An isolator frame is bolted to a painted switchgear box, and a fault to the frame must find a sure way to earth. Please design the conductor between two stainless earth pads, one on the box's front and one on the frame's side cheek.

Both pads are 30 mm across, tapped M12, and at the same height. Their faces stand at a right angle in the inner corner between box and cheek. Measure from the line where the two face planes cross: the box's pad is centred 54 mm from it, the cheek's pad 28 mm. Each bolt has a conical washer 29 mm across.

It carries 20 kA for half a second. It lives outdoors in rain from -40 to +40 °C, and nothing moves. We need 600 a year.

Heat decides the section. In a strap of 30 x 4 mm, 20 kA makes 167 A/mm². Over half a second that warms copper by about 80 K, which leaves the tin and the joints unharmed.

The 30 mm width also matches the pads, so each joint uses the pad's whole face. The strap is cut from copper sheet and folded once, with 4 mm inside radius. Its legs are 69 and 43 mm long and end level with the pads' edges.

The holes are 13 mm for M12, at 54 and 28 mm from the outer corner. On the short leg the bend ends 8 mm from that corner and the pad begins at 13 mm, so pad and washer both lie on flat copper.

After tumbling it is tinned, which protects the joint with stainless steel in the wet.

CAD program (FreeCAD, mm):

```python
"""Bond strap. 120 mm2 of copper from the isolator's frame to the box.

The planes of the pads' faces cross at x = 464, y = -124. From there the box's leg runs along -x and the cheek's along -y; z = 0 is the height of the pads' centres.
"""

import FreeCAD as App
import Part
from FreeCAD import Vector

BOX_W = 216
FRONT_Y = -BOX_W / 2
EARTH_PAD_L = 16
BOND_STRAP_W = 30
BOND_STRAP_T = 4
BOND_STRAP_X = 410
BOND_STRAP_Y = -152
FRAME_X = 480
FAR = 600


def strip(points, t, r, z):
    """The section of bent sheet: an L through three points along its outer face, the thickness inwards, and the radius inside the bend."""
    (x, y0), (_, y), (x1, _) = points
    centre = Vector(x - t - r, y - t - r, z)
    up = Vector(0, 0, 1)
    return Part.Face(Part.Wire([
        Part.makeLine(Vector(x, y0, z), Vector(x, centre.y, z)),
        Part.makeCircle(r + t, centre, up, 0, 90),
        Part.makeLine(Vector(centre.x, y, z), Vector(x1, y, z)),
        Part.makeLine(Vector(x1, y, z), Vector(x1, y - t, z)),
        Part.makeLine(Vector(x1, y - t, z), Vector(centre.x, y - t, z)),
        Part.makeCircle(r, centre, up, 0, 90),
        Part.makeLine(Vector(x - t, centre.y, z), Vector(x - t, y0, z)),
        Part.makeLine(Vector(x - t, y0, z), Vector(x, y0, z)),
    ]))


x, y, half = FRAME_X - EARTH_PAD_L, FRONT_Y - EARTH_PAD_L, BOND_STRAP_W / 2
section = strip([(x, BOND_STRAP_Y - half), (x, y), (BOND_STRAP_X - half, y)], BOND_STRAP_T, BOND_STRAP_T, -half)
strap = section.extrude(Vector(0, 0, BOND_STRAP_W))
strap = strap.cut(Part.makeCylinder(13 / 2, 2 * FAR, Vector(BOND_STRAP_X, -FAR, 0), Vector(0, 1, 0)))
strap = strap.cut(Part.makeCylinder(13 / 2, 2 * FAR, Vector(-FAR, BOND_STRAP_Y, 0), Vector(1, 0, 0)))

result = strap
Part.show(result)
```
